Pushrods with M3 ball studs need an arm on a servo's output, with pick-up points 10, 15 and 20 mm from the axis. The shaft ends in a 25-tooth spline of straight 90 degree V grooves, 5.9 mm over the tips and 5.35 mm at the root, where each groove has a flat floor 0.07 mm wide. With heights from the shaft's top face, the full spline runs from 0.5 to 3.8 mm below it, and the fixed case begins at 3.8 mm below. An M3 x 6 pan-head screw, its head 5.6 mm across and 2.4 mm high, enters the shaft's end, and its head may stand at most 5 mm above the shaft. The arm takes 1.03 N m at stall, which is 103 N at the nearest stud, and must not shake on the spline. One goes loose in each box, 30,000 a year.

Glass-filled nylon, PA6-GF30, is stiff enough for the pull and can be moulded with the spline in it, so nothing is cut afterwards.

The socket is 3.4 mm deep and 0.015 mm tight all round, with a chamfered mouth, so the arm pushes on without shake. About 2.5 mm of full teeth engage. Stall torque at 2.8 mm radius is 368 N, spread over 25 teeth 0.275 mm high: 21 MPa. The 8.8 mm hub leaves 1.4 mm of wall round the socket and stops 0.4 mm above the case.

The arm is 2.4 mm thick and tapers from 14 mm wide at the hub to 10 mm at the tip, as the bending falls away. Its three holes are 2.7 mm, so the M3 studs cut their own thread.

The screw's head sits in a well 1 mm deep and ends 3.5 mm above the shaft.

CAD program (CadQuery, mm):

```python
"""Horn. Lies on its flat outer face, hub upward: the shaft's top face comes at z = 2.1, and +z points down the shaft.
SPLINE_TOP and HORN_TOP are heights above the underside of the servo's case, with the horn fitted."""

import cadquery as cq
from math import acos, cos, pi, radians, sin, tan

LEAD_IN = 0.3
DRAFT = 0.6
INSIDE_R = 0.3
SPLINE_TEETH, SPLINE_D, SPLINE_ROOT_D, SPLINE_ANGLE, SPLINE_FLOOR = 25, 5.9, 5.35, 90, 0.07  # the 25-tooth servo spline, with straight V flanks
SPLINE_TOP = 45.3
HORN_TOP, HORN_T, HORN_HUB_D, HORN_ROOT_D, HORN_TIP_D = 47.4, 2.4, 8.8, 14, 10
HORN_HOLES, HORN_HOLE_D, HORN_TIP_X, HORN_DRAFT = (10, 15, 20), 2.7, 19, 1
HORN_GRIP = 0.015  # its socket is this tight all round, so it pushes on without shake
HORN_WELL_D = 6.2
HORN_WELL_H = 1
HORN_SCREW_HOLE = 3.2
HORN_SOCKET_H = 3.4  # its hub stays 0.4 clear of the fixed case
HORN_H = HORN_TOP - SPLINE_TOP + HORN_SOCKET_H


def lean(height, angle=DRAFT):
    """How far a drafted wall moves over that height."""
    return height * tan(radians(angle))


def polar(r, angle):
    return r * cos(angle), r * sin(angle)


def peg(d, z0, z1, draft=DRAFT):
    """A round boss or core pin on the z axis: d across at z0, and drafted toward z1."""
    return (
        cq.Workplane("XZ")
        .polyline([(0, z0), (d / 2, z0), (d / 2 - lean(abs(z1 - z0), draft), z1), (0, z1)])
        .close()
        .revolve(360, (0, 0), (0, 1))
    )


def spline_corners(grip=0):
    """Corners of the spline's section, whose flanks are moved in by grip; a groove lies along +x."""
    root, tip, slope = SPLINE_ROOT_D / 2 - grip, SPLINE_D / 2 - grip, tan(radians(SPLINE_ANGLE / 2))
    floor = SPLINE_FLOOR / 2 + grip * tan(radians(45 - SPLINE_ANGLE / 4))
    mouth = floor + (tip - root) * slope
    groove = [(tip, -mouth), (root, -floor), (root, floor), (tip, mouth)]
    return [polar(r, 2 * pi * k / SPLINE_TEETH + aside / r) for k in range(SPLINE_TEETH) for r, aside in groove]


# the arm's straight sides touch both end circles at this angle
touch = acos((HORN_ROOT_D - HORN_TIP_D) / 2 / HORN_TIP_X)
root_x, root_y = polar(HORN_ROOT_D / 2, touch)
tip_x, tip_y = polar(HORN_TIP_D / 2, touch)

arm = (
    cq.Workplane("XY", origin=(0, 0, HORN_T))
    .moveTo(root_x, -root_y)
    .lineTo(HORN_TIP_X + tip_x, -tip_y)
    .threePointArc((HORN_TIP_X + HORN_TIP_D / 2, 0), (HORN_TIP_X + tip_x, tip_y))
    .lineTo(root_x, root_y)
    .threePointArc((-HORN_ROOT_D / 2, 0), (root_x, -root_y))
    .close()
    .extrude(-HORN_T, taper=HORN_DRAFT)
)

socket = (
    cq.Workplane("XY", origin=(0, 0, HORN_H))
    .polyline(spline_corners(HORN_GRIP))
    .close()
    .extrude(-HORN_SOCKET_H)
)

hub_foot = cq.selectors.BoxSelector(
    (-HORN_HUB_D, -HORN_HUB_D / 2 - 0.1, HORN_T - 0.1),
    (HORN_HUB_D / 2 + 0.1, HORN_HUB_D / 2 + 0.1, HORN_T + 0.1),
    boundingbox=True,
)

horn = (
    arm.union(peg(HORN_HUB_D, HORN_T, HORN_H, HORN_DRAFT))
    .edges(hub_foot)
    .fillet(2 * INSIDE_R)
    .cut(socket)
    .cut(peg(SPLINE_D + LEAD_IN, HORN_H, HORN_H - 2 * LEAD_IN, 45))
    .cut(peg(HORN_WELL_D, 0, HORN_WELL_H, HORN_DRAFT))
    .cut(peg(HORN_SCREW_HOLE, 0, HORN_H, 0))
)
for x in HORN_HOLES:
    horn = horn.cut(peg(HORN_HOLE_D, 0, HORN_T).translate((x, 0, 0)))

result = horn
```
